A router's bed is a long box girder, and this part ties its two side walls together at seven places; 700 are needed a year. The walls' inner faces are 1,068 mm apart and 675 mm high. A 120 mm square vacuum tube runs along the girder through five of them, its axis 20 mm in front of the middle and its underside 255 mm above the walls' lower edge, and it needs support. Cables and hoses run beside and above it, up to 465 mm in front of the middle and 545 mm above the lower edge. Six of the seven stand in line with leg plates welded outside the walls; each passes in up to 4 kNm of bending from a foot that stands outboard.

The part must keep the walls apart, carry the leg's bending across and still let a tube and a bundle of leads through. A flat plate does all three. I laser it from 8 mm S235, 1,068 x 675 mm, and weld it to both walls.

One window, 840 x 300 mm with 50 mm corner radii, serves everything. Its lower edge is at 255 mm, so the vacuum tube rests on it and can be welded there. It reaches 480 mm to the front, where the leads run, and 360 mm to the rear.

That leaves a band of 255 mm below and one of 120 mm above. Their middles are 487 mm apart, so 4 kNm becomes a pair of forces of 8.2 kN. In the upper band that is 8,200 / (120 x 8) = 8.5 MPa. Stiffness and weldability set the thickness, not strength.

The part in CadQuery (millimetres):

```python
"""Bulkhead."""

import cadquery as cq

PLATE = 8  # welded plate
BED_TOP = 720
GIRDER_Y, GIRDER_Z0, WALL_T = 540, 45, 6  # the rear side mirrors the front
GIRDER_WINDOW = (-480, 360, 300, 600)  # y0, y1, z0, z1


def make_bulkhead():
    y0, y1, z0, z1 = GIRDER_WINDOW
    height = BED_TOP - GIRDER_Z0
    window = (
        cq.Workplane("YZ", origin=(0, (y0 + y1) / 2, (z0 + z1) / 2 - GIRDER_Z0))
        .rect(y1 - y0, z1 - z0)
        .extrude(PLATE, both=True)
        .edges("|X")
        .fillet(50)
    )
    return (
        cq.Workplane("YZ", origin=(0, 0, height / 2))
        .rect(2 * (GIRDER_Y - WALL_T), height)
        .extrude(PLATE / 2, both=True)
        .cut(window)
    )


result = make_bulkhead()
```
